Two ball bearings, 25 × 37 × 7, carry a camera head that turns round a fixed upright shaft of 25 mm. Your part keeps their inner rings apart on that shaft.

Take the top face of the lower bearing as zero. The upper bearing's lower face must be at 13 mm. A nut on the shaft clamps the upper inner ring, your part and the lower inner ring against a shoulder, with up to 5 kN. The inner rings measure 28.8 mm across at their faces. Outside that, shields and outer rings turn with the head and must not be touched.

It works in grease, sealed from the weather. The head turns slowly, at 40° a second at most. 100 a year.

All the clamping force passes through this ring, and its length sets the bearings' distance. So it needs two flat, parallel ends 13 mm apart and little else.

It is turned and bored from 6061-T6 bar. The bore is 25.1 mm, so it slides on to the shaft and leaves the bearings to do the centring. Outside it measures 28.6 mm, just less than the inner rings, so it can't reach the shields.

That leaves a wall of 1.75 mm. The edges have 0.2 mm chamfers, so that no burr holds a ring askew. The end faces then reach from 25.5 to 28.2 mm across, or 114 mm². 5,000 N / 114 mm² = 44 MPa, against a yield of about 240. Steel isn't needed.

The model, in build123d:

```python
"""Pan spacer."""

import math
from build123d import *

PEDESTAL_H = 28
HEAD_BEARING = (25, 37, 7)
LIP_T = 2
SLEEVE_PILOT_L = 6


def outline(points, radius=0, inset=0):
    """A polygon with rounded corners, drawn in by inset."""
    area = sum(a[0] * b[1] - a[1] * b[0] for a, b in zip(points, [*points[1:], points[0]]))
    with BuildSketch() as shape:
        Polygon(*(points if area > 0 else points[::-1]), align=None)
        if 0 < radius <= inset:
            offset(amount=-inset, kind=Kind.INTERSECTION)
        if radius:
            fillet(shape.vertices(), radius)
        if inset and not 0 < radius <= inset:
            offset(amount=-inset, kind=Kind.INTERSECTION)
    return shape.sketch


def turn(profile, mode=Mode.ADD):
    """Revolves (diameter, z) corners about Z; a third number chamfers that corner."""
    revolve(Plane.XZ * outline([(d / 2, z) for d, z in chamfered(profile)]), Axis.Z, mode=mode)


def chamfered(profile):
    points = []
    for before, (d, z, *size), after in zip([profile[-1], *profile], profile, [*profile[1:], profile[0]]):
        for other in (before, after) if size else ():
            share = size[0] / math.hypot((other[0] - d) / 2, other[1] - z)
            points.append((d + (other[0] - d) * share, z + (other[1] - z) * share))
        points += [] if size else [(d, z)]
    return points


def tube(inside, outside, low, high, edge=0):
    size = (edge,) if edge else ()
    return [(inside, low, *size), (outside, low, *size), (outside, high, *size), (inside, high, *size)]


UPPER_BEARING_H = PEDESTAL_H - LIP_T - HEAD_BEARING[2]
PAN_SPACER = tube(HEAD_BEARING[0] + 0.1, 28.6, 0, UPPER_BEARING_H - SLEEVE_PILOT_L, 0.2)

with BuildPart() as spacer:
    turn(PAN_SPACER)

result = spacer.part
```
